- Cross-beam of a hand-pulled trailer dolly. It joins two wheel stubs to the frame.
- Datum: mid-length, on the wheel axis.
- Wheels: 1.48 kN up at ±313 mm, and 1.5 times that without yielding.
- Each stub comes welded to a 35.5 mm square plate, whose outer face lies at ±263 mm and whose inner face closes the beam's end. A 24 mm square pad under the stub, centred at ±205 mm, has its underside 16.5 mm below the axis and must be welded down.
- The frame's bracket lies on the beam's top and back. Two M10 bolts pass downward at ±28 mm and two pass level at ±44 mm, all through the axis, at 45 Nm.
- A 15 mm sleeve surrounds each bolt inside the beam and is welded in from the bracket's side.
- Outdoors, in rain.
- 4,000 a year.

The beam has to bend little, hold the stubs' pads and be bolted in two directions. A square tube gives flat faces for all of that. I take 38 × 38 × 2.5, whose inner floor lies 16.5 mm below the axis, just where the pads rest. It is sawn to 520 mm, drilled, welded and powder-coated. For drilling, its inside seam is turned to the top, clear of the pads and of the sleeves' far ends.

The worst section is at the upright bolts. At the proof load it sees 1.5 × 1,482 × 285 / 2,740 = 231 MPa, with the sleeves welded in and their 11 mm bores counted as open. That would use up S235, so the tube is S355.

The bracket's side has 15.5 mm holes that let the sleeves in, countersunk to 18 mm for a weld that can be ground flush. The far walls have 11 mm holes, so the sleeves stop against them. Two 10 mm holes in the floor take plug welds to the pads, and two 6 mm holes at ±170 mm let water out.

The part in CadQuery (millimetres):

```python
"""Axle beam, along z from one end at z = 0; its mid-length, the brief's datum, is at z = 260. Its top is -x and its back +y. The sleeves go in through these walls, under the bracket."""

import cadquery as cq

FRAME_TUBE = (38, 38, 2.5)
FRAME = FRAME_TUBE[0]
DRAIN_D = 6
END_T = 3
BOLT_HOLE = 11
BEAM_L = 520
BEAM_DRAIN_X = 170
UPRIGHT_BOLT_X, LEVEL_BOLT_X = 28, 44
SLEEVE_HOLE = 15.5
SLEEVE_SINK = 18
STUB_IN = 70
STUB_PAD = 24
PLUG_WELD_D = 10
STUB_PAD_AT = STUB_PAD / 2 - STUB_IN
SHOULDER_X = BEAM_L / 2 + END_T


def tube(section, length):
    """Welded steel tube along z."""
    width, depth, wall = section
    corner = 2 * wall
    bore = (
        cq.Workplane("XY")
        .rect(width - 2 * wall, depth - 2 * wall)
        .extrude(length)
        .edges("|Z")
        .fillet(corner - wall)
    )
    return cq.Workplane("XY").rect(width, depth).extrude(length).edges("|Z").fillet(corner).cut(bore)


def wall_plane(x, y):
    """Workplane on the outside of a wall, with its local x along the beam."""
    return cq.Workplane(cq.Plane(origin=(x, y, 0), xDir=(0, 0, 1), normal=(x, y, 0)))


UPRIGHT_AT, LEVEL_AT, PLUG_WELDS_AT, BEAM_DRAINS_AT = (
    [(BEAM_L / 2 - x, 0), (BEAM_L / 2 + x, 0)]
    for x in (UPRIGHT_BOLT_X, LEVEL_BOLT_X, SHOULDER_X + STUB_PAD_AT, BEAM_DRAIN_X)
)

top = wall_plane(-FRAME / 2, 0)
back = wall_plane(0, FRAME / 2)
bottom = wall_plane(FRAME / 2, 0)

beam = tube(FRAME_TUBE, BEAM_L)
for wall, points in ((top, UPRIGHT_AT), (back, LEVEL_AT)):
    beam = beam.copyWorkplane(wall).pushPoints(points).hole(BOLT_HOLE)
    beam = (
        beam.copyWorkplane(wall)
        .pushPoints(points)
        .cskHole(SLEEVE_HOLE, SLEEVE_SINK, 90, depth=FRAME / 2)  # takes the weld
    )

# filled by the welds to the stub pads
beam = beam.copyWorkplane(bottom).pushPoints(PLUG_WELDS_AT).hole(PLUG_WELD_D, FRAME / 2)
beam = beam.copyWorkplane(bottom).pushPoints(BEAM_DRAINS_AT).hole(DRAIN_D, FRAME / 2)

result = beam
```
